The lowest and longest of three leaves springs one front wheel of a delivery robot. From the wheel arm's pivot, the pack is clamped on a flat seat 22 mm up, from 54 to 22 mm behind, by two M6 screws 44 mm behind and 20 mm apart; its free end presses on an 8 mm cross pin in the arm, 134 mm ahead and 16.5 mm below when the robot stands. The pin pushes back with about 155 N at rest and 275 N at full bump, 30 mm higher, the whole pack should give 4 N/mm at the wheel, the two shorter leaves on top are each 1.5 mm thick and 40 mm wide, side plates stand 46 mm apart, and salted spray reaches everything; 300 are needed a year.

At full bump, 275 N acts 156 mm from the clamp's front edge: 43 N m. Three leaves of 40 × 1.5 mm share it at about 950 MPa, which only hard spring steel carries. This leaf therefore matches the two above in width and thickness, and 40 mm leaves 3 mm to each side plate.

It is laser-cut from hard strip and rolled, so there is no press tool and no hardening afterwards. Black paint keeps the salt off.

The rear end lies flat in the clamp, with two 6.6 mm holes 22 mm behind the clamp's edge, away from the highest bending. Ahead of the seat the leaf runs on flat for 44 mm, turns down 20° over an inside radius of 100 mm, then runs straight for 90 mm. The pin touches 84 mm along that straight, so 6 mm of leaf stands beyond it.

That is the shape under the robot's weight. At 4 N/mm the 155 N at rest takes out 39 mm, so the free leaf must lie 39 mm lower where it meets the pin, which swings back with the arm to 123 mm ahead of the pivot. It is therefore rolled with about 21° more camber, 41° in all at the bend, and the two leaves above must be rolled to follow it.

The model, in CadQuery:

```python
"""Front main leaf."""

import math
import cadquery as cq

SIDES = (1, -1)
CARRIER_HALF = 22
SEAT_X = (-54, -22)
SEAT_LEAF_X = -44
LEAF_Y = 22
LEAF_W = 40
LEAF_BEND_R = 100
LEAF_SLOPE = 20
FRONT_LEAF_T = 1.5
FRONT_LEAF_RUNS = (90, 36, 4)
FRONT_LEAF_HOLES = [(SEAT_LEAF_X, s * 10) for s in SIDES]
CLEAR = {3: 3.4, 4: 4.5, 5: 5.5, 6: 6.6, 8: 9}


def polar(radius, degrees, centre=(0, 0)):
    return centre[0] + radius * math.cos(math.radians(degrees)), centre[1] + radius * math.sin(math.radians(degrees))


LEAF_KNEE = (CARRIER_HALF, LEAF_Y - LEAF_BEND_R)  # centre of the leaves' bend


def leaf(start, level, thickness, run, holes):
    inner = LEAF_BEND_R + level * thickness
    outer = inner + thickness
    bend_end = 90 - LEAF_SLOPE
    bend_middle = 90 - LEAF_SLOPE / 2
    inner_end = polar(inner, bend_end, LEAF_KNEE)
    outer_end = polar(outer, bend_end, LEAF_KNEE)

    body = (
        cq.Workplane("XY")
        .moveTo(start, LEAF_KNEE[1] + inner)
        .lineTo(LEAF_KNEE[0], LEAF_KNEE[1] + inner)
        .threePointArc(polar(inner, bend_middle, LEAF_KNEE), inner_end)
        .lineTo(*polar(run, -LEAF_SLOPE, inner_end))
        .lineTo(*polar(run, -LEAF_SLOPE, outer_end))
        .lineTo(*outer_end)
        .threePointArc(polar(outer, bend_middle, LEAF_KNEE), (LEAF_KNEE[0], LEAF_KNEE[1] + outer))
        .lineTo(start, LEAF_KNEE[1] + outer)
        .close()
        .extrude(LEAF_W / 2, both=True)
    )
    drills = (
        cq.Workplane("XZ", origin=(0, LEAF_Y + 15, 0))
        .pushPoints(holes)
        .circle(CLEAR[6] / 2)
        .extrude(20)
    )
    return body.cut(drills)


level = 0

result = leaf(SEAT_X[0], level, FRONT_LEAF_T, FRONT_LEAF_RUNS[level], FRONT_LEAF_HOLES)
```
